- Bright bezel that holds a round badge face, 25 mm across and 0.5 mm thick, on the front of a server cover.
- Datum: badge centre, on the plane of the cover's flat front.
- The flat ends 2.5 mm below the centre. Above that line the front falls away at 31°, and a plastic border on it stands 0.5 mm proud and ends 3 mm above the centre. Beyond is an open air gap.
- The lower edge of a round bar lies 16.5 mm above the centre.
- The cover is zinc, 1.8 mm thick, with two holes of 3.2 mm, 6 mm to either side and 6.5 mm below the centre. The back is reachable.
- It's touched and wiped; no fastener may show.
- Yearly need: 100,000.

A bright, light ring with a stepped underside is best moulded in plating-grade ABS and chrome plated.

The ring is 28.5 mm across and 2 mm high. Its 1.4 mm floor carries the bonded face, and the rim stands 0.1 mm above that face to guard its edge. The recess is 25.2 mm wide at the floor.

Only the lower part meets the flat front. The underside is cut to follow the fall and clear the border. Past the border a 1.6 mm skirt reaches 6 mm down, so that no one looks under the badge from above.

Two 3 mm posts go through the cover and are heat staked to 4.6 mm heads behind it, so nothing shows. They are masked from the chrome, since plated plastic doesn't form cleanly. Moulded with their 4.6 mm heads, they wouldn't pass the 3.2 mm holes, so the posts are moulded straight, 3 mm across and 3.4 mm long, of which the last 1.6 mm forms the head. The rim's edges are rounded, which helps the plating to cover them evenly.

CAD program (FreeCAD, mm):

```python
"""Badge ring."""

import FreeCAD as App
import Part
from FreeCAD import Vector
from math import radians, tan

HEIGHT = 41
WALL = 1.8
CROWN = 33.5
CREASE_Y, BROW_Z = 17.5, 19.5  # the bevel runs from the crease down to the top edge
CORE_DRAFT = 1.5
SEAM_Y = 19.5
BORDER = 3.5
BEAD_H = 0.5
BADGE_D, BADGE_Y, BADGE_H, SKIRT_H, SKIRT_T = 28.5, 20, 2, 6, 1.6
FACE_D = 25
FACE_Z = 1.4
POST_D, POST_PITCH, POST_DROP, STAKE_L = 3, 12, 6.5, 1.6  # the last 1.6 forms a head 4.6 across and 1 high
PLAY = 0.2
POSTS = [(side * POST_PITCH / 2, -POST_DROP) for side in (-1, 1)]


def lean(height, angle):
    return height * tan(radians(angle))


def badge_seat():
    """What the badge is cut away by, to sit over the crown, the bevel and the border."""
    crease, edge = CREASE_Y + PLAY - BADGE_Y, SEAM_Y + BORDER - BADGE_Y
    fall = (edge - crease) * (CROWN - BROW_Z) / (HEIGHT - CREASE_Y)
    outline = [(-BADGE_D, -SKIRT_H), (edge + PLAY, -SKIRT_H), (edge, 2 * BEAD_H - fall), (crease, 0), (-BADGE_D, 0)]
    wire = Part.makePolygon([Vector(-BADGE_D, y, z) for y, z in outline + outline[:1]])
    return Part.Face(wire).extrude(Vector(2 * BADGE_D, 0, 0))


def rim_edges(shape):
    """The circles around the top face, smallest first."""
    circles = [e for e in shape.Edges
               if isinstance(e.Curve, Part.Circle) and abs(e.Curve.Center.z - BADGE_H) < 1e-5]
    return sorted(circles, key=lambda e: e.Curve.Radius)


r, slant = BADGE_D / 2, lean(SKIRT_H, CORE_DRAFT)
profile = [(0, 0), (r - SKIRT_T - slant, 0), (r - SKIRT_T, -SKIRT_H), (r, -SKIRT_H),
           (r - lean(SKIRT_H + BADGE_H, CORE_DRAFT), BADGE_H), (FACE_D / 2 + 0.2, BADGE_H), (FACE_D / 2 + 0.1, FACE_Z), (0, FACE_Z)]
wire = Part.makePolygon([Vector(x, 0, z) for x, z in profile + profile[:1]])
ring = Part.Face(wire).revolve(Vector(0, 0, 0), Vector(0, 0, 1), 360)
ring = ring.makeFillet(0.6, [rim_edges(ring)[-1]])
ring = ring.makeFillet(0.3, [rim_edges(ring)[0]])
ring = ring.cut(badge_seat())

# posts, moulded straight to pass the cover's holes, then heat staked behind it
post_l = WALL + STAKE_L
posts = [Part.makeCylinder(POST_D / 2, post_l, Vector(x, y, -post_l)) for x, y in POSTS]
ring = ring.multiFuse(posts).removeSplitter()

result = ring
Part.show(result)
```
